We need the side wall of an instrument's chassis, 1,200 a year, left and right. It ties front plate, rear panel and base together, and braces the front when a hand on the open door tips it with 17 N m.

Measure back from the front plate's face, up from the base plate's top, and inward from the wall's outer face.
- Front plate flange, outside the wall: M4 screws 12 back, 38, 267 and 388 up.
- Rear panel flange: 408 back, 38, 253 and 388 up. On the left side these two patterns swap. The panels' outer faces are 420 apart.
- Base: M4 screws from below, 106 and 314 back, 13 inward.
- Cover hooks, 16 wide and 7 long, enter from 124.5 back at 258 and 388 up, then slide 6.5 forward.
- Right side: six 2.9 screws for a moulding, 36 and 103 back, 23, 133 and 243 up.
- Left side: cooling air enters 153 to 267 back, 43 to 133 up.
- The top cover's edge stands on the frame 412 up, 48 inward.

The swapped screw patterns are the useful fact: if every feature also works after a half turn, one part serves both sides. So the hook slots, 9 x 17, are repeated at the rear.

It is laser-cut from 2 mm DC01, folded and zinc-plated, which gives bare metal for earthing. Two millimetres hold fewer than three M4 threads, so the screw holes are 5.4 mm for clinch nuts.

The top flange is 60 wide, because the cover's edge lands 48 in. The lower flange needs only 22 to take the base screws. The wall starts 4.5 behind the front face, clear of the front plate's bend.

A 140 x 220 window with 10 mm corners lets the cooling air through. The metal left round it braces the front, and the flanges keep it from buckling.

The part in CadQuery (millimetres):

```python
"""Side frame, as it stands on the right: x points outward, y rearward, z up.

The front plate's face is at y = 19, the base plate's top at z = 22, the wall's outer face at x = 180.
"""

import cadquery as cq

CLEAR3 = 3.4
CLINCH4 = 5.4
DEPTH = 440
HEIGHT = 445
RIGHT = 189
FLOOR = 16
GROOVE = 6
HOOD = 137                              # depth of the front mouldings
SEAM = HOOD + GROOVE                    # front edge of the covers
SKIN = 1
SHEET = 2
PLATE = 6
HOOK = 6
HOOK_W = 16
HOOK_Z = (280, 410)
FACE, BACK, INSET = 19, DEPTH - SKIN, 7
CH_R = RIGHT - INSET
CH_TOP = HEIGHT - INSET - SHEET
BASE_TOP = FLOOR + PLATE
LIP, FIT = 22, 0.5                      # width of screwed flanges; room round the cover hooks in their slots

FRONT_BOLTS = [(FACE + 12, z) for z in (60, 289, 410)]
SIDE_BOLTS = FRONT_BOLTS + [(BACK - 12, z) for z in (60, 275, 410)]
FRAME_FEET = [(CH_R - 15, (FACE + BACK) / 2 + y) for y in (-104, 104)]
CHEEK_BOSSES = [(y, z) for y in (55, 122) for z in (45, 155, 265)]

t, b, x, top = SHEET, 2 * SHEET, CH_R - SHEET, CH_TOP - SHEET
y0, y1, slot = FACE + b + 0.5, BACK - b - 0.5, SEAM + SKIN + HOOK / 2

# bent sheet: web with a wide flange on top and a lip below
frame = (
    cq.Workplane("XZ", origin=(0, y0, 0))
    .moveTo(x - 60, top)
    .lineTo(x - b, top)
    .tangentArcPoint((b, -b))
    .lineTo(x, BASE_TOP + b)
    .tangentArcPoint((-b, -b))
    .lineTo(x - LIP, BASE_TOP)
    .lineTo(x - LIP, BASE_TOP + t)
    .lineTo(x - b, BASE_TOP + t)
    .tangentArcPoint((t, t))
    .lineTo(x - t, top - b)
    .tangentArcPoint((-t, t))
    .lineTo(x - 60, top - t)
    .close()
    .extrude(-(y1 - y0))
)

window = (
    cq.Workplane("YZ", origin=(x, (y0 + y1) / 2, 160))
    .rect(140, 220)
    .extrude(-t)
    .edges("|X")
    .fillet(10)
)
web = cq.Workplane("YZ", origin=(x, 0, 0))
frame = (
    frame.cut(window)
    .copyWorkplane(web)
    .pushPoints([(y, z) for y in (slot, FACE + BACK - slot) for z in HOOK_Z])
    .rect(2 * (slot - SEAM + FIT), HOOK_W + 2 * FIT)
    .cutBlind(-t)
    .copyWorkplane(web)
    .pushPoints(CHEEK_BOSSES)
    .circle(CLEAR3 / 2)
    .cutBlind(-t)
    .copyWorkplane(web)
    .pushPoints(SIDE_BOLTS)
    .circle(CLINCH4 / 2)
    .cutBlind(-t)
    .copyWorkplane(cq.Workplane("XY", origin=(0, 0, BASE_TOP)))
    .pushPoints(FRAME_FEET)
    .circle(CLINCH4 / 2)
    .cutBlind(t)
)

result = frame
```
